We want a small emblem plate for the head of our guitars, something a listener recognises from the front row. It carries no load, but it is wiped, sweated on and brushed by fingers at every string change, so it must not tarnish badly, snag or come loose.

It lies on the head's flat maple face, painted red-brown, 15 mm thick. Measuring back from the head's tip along the centreline, the last pair of tuner posts stands at 43 mm, 25 mm either side, with 12 mm collars around them. Strings come no nearer the tip than those posts. Leave a visible border of wood at the tip, at least 5 mm.

Quantity is 300 a year, and a special die for it would not pay.

Without a die, the outline has to come from a laser, and that makes a detailed shape no dearer than a plain one. The plate is a shield about 28 mm long and 25 mm wide, with its point toward the strings and two small ears toward the tip. That fits beyond the last posts with wood showing all round.

Nickel silver is chosen because it keeps a pale colour under sweat without plating, and stands out against the wood. The sheet is 0.76 mm thick, flat, with no forming.

Every corner of the outline is rounded, the sharpest to 0.6 mm, and the plate is tumbled after cutting to take off the burrs that would catch a finger.

Two 1.3 mm holes on the centreline, 19 mm apart, take small 1.2 mm nails. One near each end keeps the plate from turning or lifting.

The model, in CadQuery:

```python
"""Shield.

The origin lies on the head's centreline, 23.3 mm from its tip; x runs toward the tip, and z = 0 is the head's face.
"""

import cadquery as cq

THIN = 0.76
SHIELD_PINS = (-9, 10)
SHIELD = [(-14.5, 0, 0.6), (-11, 3.5, 2), (-7.5, 12.3, 9), (4, 12.3, 6), (7.5, 11, 0.6), (10.5, 13, 0.8), (13.5, 8.5, 1), (12.5, 4.5, 3), (13.5, 0, 3)]


def rounded(corners):
    """A face from its corners (x, y, radius)."""
    points = [corner[:2] for corner in corners]
    face = cq.Sketch().polygon(points + points[:1])
    for x, y, radius in corners:
        face = face.vertices(cq.selectors.NearestToPointSelector((x, y, 0))).fillet(radius).reset()
    return face


def both_sides(half):
    return half + [(x, -y, radius) for x, y, radius in reversed(half) if y]


outline = (
    rounded(both_sides(SHIELD))
    .push([(x, 0) for x in SHIELD_PINS])
    .circle(1.3 / 2, mode="s")
    .reset()
)

result = cq.Workplane("XY").placeSketch(outline).extrude(THIN)
```
